- Job: stop dusty air from passing round the filter of a robot vacuum cleaner.
- It lies between the back of a filter cartridge, 83 × 54 mm with a 2 mm rim, and a flat plastic wall. Guides hold the two 2.1 mm apart.
- The wall's outlet is 76 × 12 mm, its centre 12.4 mm above the cartridge's centre. It must stay open.
- Pressure across the seal: up to 2000 Pa.
- It leaves the box with the cartridge at each cleaning and slides down the wall on its way back.
- The guides are pushed home by hand, so the seal may ask for no more than about 10 N.
- Fine dust, some damp. 60,000 a year.

Soft foam takes up the unevenness of a paper cartridge at a force that a hand hardly notices. Its cells must be closed: open ones, squeezed by only 30%, let air and fine dust through and soak up the damp. A flat ring can be cut from the roll with a steel-rule die and stuck to the cartridge.

The sheet is 3 mm thick and is squeezed to 2.1 mm, or 30%. Soft foam then presses with about 5 kPa, more than twice the suction. The band is 4 mm wide and follows the cartridge's edge, so its area is 83 × 54 − 75 × 46 = 1,030 mm² and the whole ring needs 5 N. Many closed-cell foams are stiffer, so the grade is ordered by its pressure at 30%: at 9.7 kPa the ring would reach 10 N.

The opening of 75 × 46 mm spans the outlet's height with room to spare. At the outlet's two ends the band overlaps the hole by 0.5 mm, which leaves 3.5 mm on the wall. Half the band reaches inward past the cartridge's rim, at the cost of a little filter area.

CAD program (OpenSCAD, mm):

```openscad
// Filter seal.

$fn = 96;

GASKET_BAND = 4;
GASKET_T = 3;
FILTER_W = 83;
FILTER_H = 54;

eps = 0.01;

module slab(width, length, r) {
    offset(r = r)
        square([width - 2 * r, length - 2 * r], center = true);
}

module filter_outline(grow = 0) {
    slab(FILTER_W + 2 * grow, FILTER_H + 2 * grow, r = max(2 + grow, 1));
}

difference() {
    linear_extrude(GASKET_T)
        filter_outline();
    translate([0, 0, -eps])
        linear_extrude(GASKET_T + 2 * eps)
            filter_outline(-GASKET_BAND);
}
```
